A small stepper turns a disc with four notches, each of which offers a screw. The controller must sense every quarter-turn position at the motor's rear shaft. Heights are from the plate that carries the sensor; distances are from the shaft's axis.

- Rear shaft: 5 diameter with a flat, ends at height 11.5; motor's back at 18.
- Slotted light sensor: top at 11, slot floor at 3. The slot spans 4.7 to 9.7 from the axis; its two posts are 7 wide across that direction.
- Cross bar of the housing: its near face is 8.8 from the axis, at heights 6 to 16.
- Nothing may touch at any angle.
- The disc's notches stand in line with the flat; the vane must keep its angle to them.
- Light duty, 60 rpm, indoors, near a vibrator. 300 a year.

There are 6.5 mm between the shaft's end and the motor, and the sensor starts 0.5 lower. A hub 6 thick, from 11.5 to 17.5, leaves 0.5 on both sides and room for a radial M3 set screw, which bears on the shaft's flat and so sets the tabs in line with the notches.

Four tabs hang from its rim, one per notch. They are 6.3 long and end 2.2 above the slot's floor. Their place is tight: the inner post's corners lie at √(4.7² + 3.5²) = 5.9 from the axis. So the tabs are only 1.4 thick, from 6.6 out to the rim at 8. They pass the inner post by 0.7, the outer one by 1.7 and the cross bar by 0.8. Each is 3 wide, which gives a short, clear signal.

Hub and tabs are milled from one piece of 6061, with a small cutter between the tabs. The bore is reamed to slip on the shaft, so the tabs run true.

The model, in build123d:

```python
"""Disc vane. On the rear shaft of the disc's motor: a tab for each notch passes the home sensor.

z = 0 is the underside of the plate that carries the sensor. The plate is 6 thick, so heights here are 6 more than the brief's.
"""

from build123d import *

UP = (0, 0, 1)
RIGHT = (1, 0, 0)
CUT = Mode.SUBTRACT
PITCH = {2.5: 0.45, 3: 0.5, 4: 0.7, 5: 0.8, 6: 1, 8: 1.25, 10: 1.5}
LEAD_IN = 0.3
SLIP = 0.03
DISC_NOTCHES = 4
DISC_BORE = 5
VANE_D = 16
VANE_Z = (17.5, 23.5)
VANE_TAB = (1.4, 3, 6.3)


def boss(points, way, d, length, mode=Mode.ADD):
    """Round bars that run from the points along way."""
    with Locations(*[Plane(p, z_dir=way) for p in points]):
        Cylinder(d / 2, length, align=(Align.CENTER, Align.CENTER, Align.MIN), mode=mode)


def outline(corners, mode=Mode.ADD):
    """A polygon in a sketch; a corner's third number is its radius."""
    with BuildSketch() as shape:
        area = sum(a[0] * b[1] - b[0] * a[1] for a, b in zip(corners, [*corners[1:], corners[0]]))
        Polygon(*[c[:2] for c in (corners if area > 0 else corners[::-1])], align=None)
        for u, v, radius in [c for c in corners if len(c) > 2]:
            fillet(shape.vertices().sort_by_distance((u, v, 0))[0], radius)
    add(shape.sketch, mode=mode)


def turned(profile):
    """A solid of revolution about z from (radius, z) corners."""
    with BuildPart() as part:
        with BuildSketch(Plane.XZ):
            outline(profile)
        revolve(axis=Axis.Z)
    return part.part


def hole(points, way, d, depth, kind="drill", blind=False, head=None, sink=0, pitch=None):
    """Holes that open toward way. kind: drill, ream, bore or tap; head: a counterbore's diameter and depth; sink: the diameter of a 90 degree countersink."""
    r, top = d / 2, 0
    profile = [(0, 0)]
    if head:
        profile, top = [(0, 1), (head[0] / 2, 1), (head[0] / 2, -head[1])], -head[1]
    profile += [(sink / 2, top), (r, top - sink / 2 + r)] if sink else [(r, top)]
    profile.append((r, -depth))
    if blind and kind == "tap":  # the tap drill runs three pitches on
        pitch = pitch or PITCH[d]
        r, depth = (d - pitch) / 2, depth + 3 * pitch
        profile += [(r, 3 * pitch - depth), (r, -depth)]
    profile.append((0, -depth - (0.3 * 2 * r if blind and kind != "bore" else 0)))
    with Locations(*[Plane(p, z_dir=way) for p in points]):
        add(turned(profile), mode=CUT)


def tapped(points, way, m, depth, blind=False, pitch=None):
    hole(points, way, m, depth, "tap", blind, pitch=pitch)


def slips(points, way, d, depth):
    """Reamed to slip over a pin of size d."""
    hole(points, way, d + SLIP, depth, "ream", sink=d + 2 * LEAD_IN)


t, w, h = VANE_TAB
with BuildPart() as part:
    boss([(0, 0, VANE_Z[0])], UP, VANE_D, VANE_Z[1] - VANE_Z[0])
    with BuildSketch(Plane.XY.offset(VANE_Z[0])):
        with PolarLocations(VANE_D / 2, DISC_NOTCHES):
            Rectangle(2 * t, w)
        Circle(VANE_D / 2, mode=Mode.INTERSECT)
    extrude(amount=-h)
    slips([(0, 0, VANE_Z[1])], UP, DISC_BORE, VANE_Z[1] - VANE_Z[0])
    tapped([(VANE_D / 2, 0, sum(VANE_Z) / 2)], RIGHT, 3, 6.2)

result = part.part
```
